Lower half of the housing at the end of a drone's arm. With the upper half it grips the arm tube, encloses a speed controller and cools it.

Datum: the rotor's axis meets the tube's axis; x outward, z up.

- Tube: 50 mm carbon, ending at x = -58. Toward the rotor it falls by 4° on the front arms and rises by 4° on the rear ones, and the housing tilts with it. The halves meet at z = 0 with a 0.4 mm gap.
- Upper half: 140 mm round, with an 80 mm wide neck back to x = -126; M5 threads at (-112, ±33), (-80, ±33) and (58, ±24).
- Full thrust of 345 N presses the tube down into this half with about 800 N.
- Controller: base 64 x 68 mm, x -20 to 44, at z = -29.4; about 80 W, through a soft pad squeezed to 1.6 mm, 5 W/m K.
- A spray unit may hang from a flat face at z = -35: four M4 screws on a 50 mm circle, with cables through the centre.
- Rotor wash from above; spray and hosing. Water must drain.
- 2,000 a year.

One piece must clamp, enclose and cool. Die-cast A380 does all three, and 2,000 a year pays for the tool. The walls are 2.5 mm with drafted sides.

The tube lies in four ribs across the neck, at x = -112 to -64, instead of a solid block that would cast badly. Scallops in the sides leave short ears for the six M5 screws.

The controller's pad lies on a raised plinth at z = -31, left free of powder coat. Through about 3,500 mm² of pad, 80 W costs 0.0016 / (5 x 0.0035) x 80 = 7 K. Outside, 24 radial fins, 4 mm high, stand in the wash round the spray unit's face. The controller's final temperature is to be tested.

A 25 mm hole passes the cables. Four countersunk holes take the spray unit's screws from inside, their heads below the pad. Three 4 mm drains lie beside the plinth, lower than its top, so water leaves there and not down the cable hole.

Those three alone don't drain all the water. The ribs close off four bays under the tube, which would fill up to the joint, about 30 mm deep. So each bay has its own 4 mm drain through the neck's floor, at x = -116.2, -104, -88 and -72; the endmost bay is only 4.5 mm wide at its floor, and its drain lies midway. On the front arms, where the outer end hangs low, water would stand about 3.5 mm deep beyond the plinth and wet the pad. An eighth drain, at x = 50 between two fins, lets it out.

The model, in CadQuery:

```python
"""Pod bottom. Lower half of the tube clamp, and the speed controller's heat sink: the controller lies on its plinth through a soft pad, and its fins stand in the rotor's wash."""

import math
import cadquery as cq

ARM_LENGTH = 646
TUBE_D = 50
TUBE_X = (38, ARM_LENGTH - 58)
POD_R, POD_TOP, POD_BOTTOM, POD_NECK, POD_END, POD_WALL = 70, 36, 35, 40, -126, 2.5
HOOD_TOP = 50
SADDLES = (-112, -96, -80, -64)
PLINTH = ((-27, 45), (-35, 35), -31)
OUTLET_D = 25
POD_FINS = (24, 4)
CLAMP_SCREWS = [(x, y) for x in (-112, -80) for y in (-33, 33)]
RIM_SCREWS = [(58, -24), (58, 24)]
STALK_PCD = 50
CLAMP_GAP = 0.4
CLEAR = {3: 3.4, 4: 4.5, 5: 5.5, 6: 6.6}
POD_FLANGE = CLAMP_GAP / 2 + 4


def oblong(xs, ys, radius):
    """A rounded rectangle between two x and two y."""
    centre = cq.Vector((xs[0] + xs[1]) / 2, (ys[0] + ys[1]) / 2, 0)
    sketch = cq.Sketch().rect(xs[1] - xs[0], ys[1] - ys[0]).vertices().fillet(radius).reset()
    return sketch.moved(cq.Location(centre))


def tapered(levels):
    """Straight flanks between outlines, each given as (height, sketch)."""
    sketches = [sketch.moved(cq.Location(cq.Vector(0, 0, z))) for z, sketch in levels]
    return cq.Workplane("XY").placeSketch(*sketches).loft(ruled=True)


def pin(d, x, y, z0, z1, draft=1.5):
    """A boss or core pin that is d across at z0 and widens toward z1."""
    widening = (z1 - z0) * math.tan(math.radians(draft))
    return cq.Workplane(obj=cq.Solid.makeCone(d / 2, d / 2 + widening, z1 - z0, cq.Vector(x, y, z0)))


def pod_neck(levels, wall, front=-30):
    return tapered([(z, oblong((POD_END + back + wall, front - wall), (-half + wall, half - wall), 7 - wall)) for z, back, half in levels])


def saddles():
    """Ribs across the neck, in which the tube lies."""
    return [
        cq.Workplane("XZ")
        .polyline([(x - 1.3, -CLAMP_GAP / 2), (x + 1.3, -CLAMP_GAP / 2), (x + 2.4, -HOOD_TOP), (x - 2.4, -HOOD_TOP)])
        .close()
        .extrude(POD_NECK, both=True)
        for x in SADDLES
    ]


def tube_room():
    start, end = POD_END - 5, TUBE_X[1] - ARM_LENGTH
    return cq.Workplane("YZ", origin=(start, 0, 0)).circle(TUBE_D / 2).extrude(end - start)


def screw_scallops(wall):
    """Recesses in the pod's half, open to the side, that leave ears for the clamp screws."""
    places = [(x, y, math.copysign(90, y)) for x, y in CLAMP_SCREWS] + [(x, y, math.degrees(math.atan2(y, x))) for x, y in RIM_SCREWS]
    floor = CLAMP_GAP / 2 if wall else POD_FLANGE
    scallop = tapered([(z, oblong((-r, 20), (-r, r), r - 0.5)) for z, r in ((-floor, 4.9 + wall), (-POD_TOP - 1, 5.6 + wall))])
    return [scallop.rotate((0, 0, 0), (0, 0, 1), angle).translate((x, y, 0)) for x, y, angle in places]


def pod_bottom_form(wall=0):
    base = wall - CLAMP_GAP / 2
    foot = (POD_R - 14 - 0.4 * wall, wall - POD_BOTTOM)
    bilge = (POD_R - 1.5 - wall, -20)
    profile = (
        cq.Sketch()
        .face(cq.Wire.makePolygon([cq.Vector(r, z, 0) for r, z in ((0, wall - POD_BOTTOM), foot, bilge, (POD_R - wall, base), (0, base))], close=True))
        .vertices(cq.selectors.NearestToPointSelector((*foot, 0)))
        .fillet(6 - wall)
        .reset()
        .vertices(cq.selectors.NearestToPointSelector((*bilge, 0)))
        .fillet(8 - wall)
        .reset()
    )
    bowl = cq.Workplane("XZ").placeSketch(profile).revolve(360, (0, 0, 0), (0, 1, 0)).rotate((0, 0, 0), (0, 0, 1), 180)
    return bowl.union(pod_neck([(base, 0, POD_NECK), (0.4 * wall - 17, 1, POD_NECK - 1), (wall - 33, 5, 23 + 0.6 * wall)], wall))


def pod_fins():
    (count, high), inner = POD_FINS, STALK_PCD / 2 + 11
    fin = tapered([(z, oblong((inner + less, POD_R - 15 - less), (-half, half), 0.8)) for z, less, half in ((2 - POD_BOTTOM, 0, 1.3), (-POD_BOTTOM - high, 3, 1))])
    return [fin.rotate((0, 0, 0), (0, 0, 1), 360 * (k + 0.5) / count) for k in range(count)]


def pod_bottom_casting():
    (x0, x1), (y0, y1), top = PLINTH
    inside = tapered([(top - more, oblong((x0 - more, x1 + more), (y0 - more, y1 + more), 10 + more)) for more in (2, 0)])
    for part in saddles() + screw_scallops(2.2):
        inside = inside.union(part)
    inside = inside.intersect(pod_bottom_form(1))

    casting = pod_bottom_form()
    for fin in pod_fins():
        casting = casting.union(fin)
    casting = casting.cut(pod_bottom_form(POD_WALL)).union(inside).cut(tube_room())
    for scallop in screw_scallops(0):
        casting = casting.cut(scallop)
    casting = casting.cut(pin(OUTLET_D, 0, 0, -POD_BOTTOM, top, 4))
    for x, y in CLAMP_SCREWS + RIM_SCREWS:
        casting = casting.cut(pin(CLEAR[5], x, y, -POD_FLANGE, -CLAMP_GAP / 2, 4))
    return casting


DRAIN_PLACES = [(0, 45), (-45, 0), (0, -45), (50, 0), (-72, 0), (-88, 0), (-104, 0), (-116.2, 0)]  # outside the plinth, which keeps water from the cable hole; the last four empty the bays between the ribs

bottom = (
    pod_bottom_casting()
    .copyWorkplane(cq.Workplane("XY", origin=(0, 0, PLINTH[2])))
    .polarArray(STALK_PCD / 2, 45, 360, 4)
    .cskHole(CLEAR[4], 9, 90)
    # from above the neck's floor, which is higher than the plinth
    .copyWorkplane(cq.Workplane("XY", origin=(0, 0, PLINTH[2] + 1)))
    .pushPoints(DRAIN_PLACES)
    .hole(4)
)

result = bottom
```
